The knee fork hangs from the closed lower end of a thin aluminium thigh shell, and the shell is too thin to hold its screws. Design the backing piece that goes inside. We build 2 a year.

The shell's floor is 2 mm sheet, flat out to a diameter of 90, with a 20 mm hole in the middle and four 5.5 holes on a 48 circle. Outside lies the fork's base, 76 x 62. Its M5 x 16 screws come from below and reach 7.2 mm past the floor. Nobody can hold a nut inside once the leg is together, and the piece must not turn or drop while the fork is off. The knee loads the joint with up to 39 N m in bending.

Two millimetres of sheet holds only two and a half turns of an M5 thread. This plate gives the screws 8 mm of 6061 instead, slightly more than the 7.2 they reach in.

It is a plain disc of 86, laser-cut and then tapped. That diameter stays on the flat part of the floor, 2 mm clear of where the corner radius begins, and spreads the load close to the shell's wall. The 20 mm centre hole matches the floor's.

Under 39 N m the fork's base rocks about its edge, 31 from the centre. The far screws then take about 39,000 x 48 / (2 x (48² + 14²)) = 370 N each. The disc is bonded to the floor, so it stays in place with the fork removed. Its surface stays bare for the adhesive.

CAD program (build123d, mm):

```python
"""Thigh ring."""

import math
from collections import namedtuple
from build123d import *

Gear = namedtuple("Gear", "size ring ring_w ring_pcd ring_m screws teeth_d cup boss boss_t boss_bore boss_pcd boss_m boss_screws hub hub_h cover neck neck_h "
                          "bearing input_bearing trunnion rated peak grams")
GEAR_17 = Gear(17, 60, 6.5, 54, 3, 12, 43.2, 21.5, 27, 4, 11, 19, 5, 6, 19, 4.5, 7, 25, 9, "6806", "688", "6805", 24, 54, (75, 35, 50))
Unit = namedtuple("Unit", "name gear length paired flange flange_t pcd m pilot")
TWIST_UNIT = Unit("Twist", GEAR_17, 75, True, 70, 7, 48, 5, 20)


def polar(r, angle):
    return r * math.cos(math.radians(angle)), r * math.sin(math.radians(angle))


def circle_of(d, count, start=45):
    return [polar(d / 2, start + 360 * k / count) for k in range(count)]


PLATE_T = 8
THIGH_HOLE = 20
STANDING, HANGING = (Align.CENTER, Align.CENTER, Align.MIN), (Align.CENTER, Align.CENTER, Align.MAX)
CENTRE = [(0, 0)]


def top(z):
    return Pos(0, 0, z)


def holes(face, points, d, depth):
    with Locations(face), Locations(*points):
        Cylinder(d / 2, depth, align=HANGING, mode=Mode.SUBTRACT)


with BuildPart() as ring:  # bonded to the floor of the thigh shell
    Cylinder(43, PLATE_T, align=STANDING)
    holes(top(PLATE_T), CENTRE, THIGH_HOLE, PLATE_T)
    holes(top(PLATE_T), circle_of(TWIST_UNIT.pcd, 4), 5, PLATE_T)

result = ring.part
```
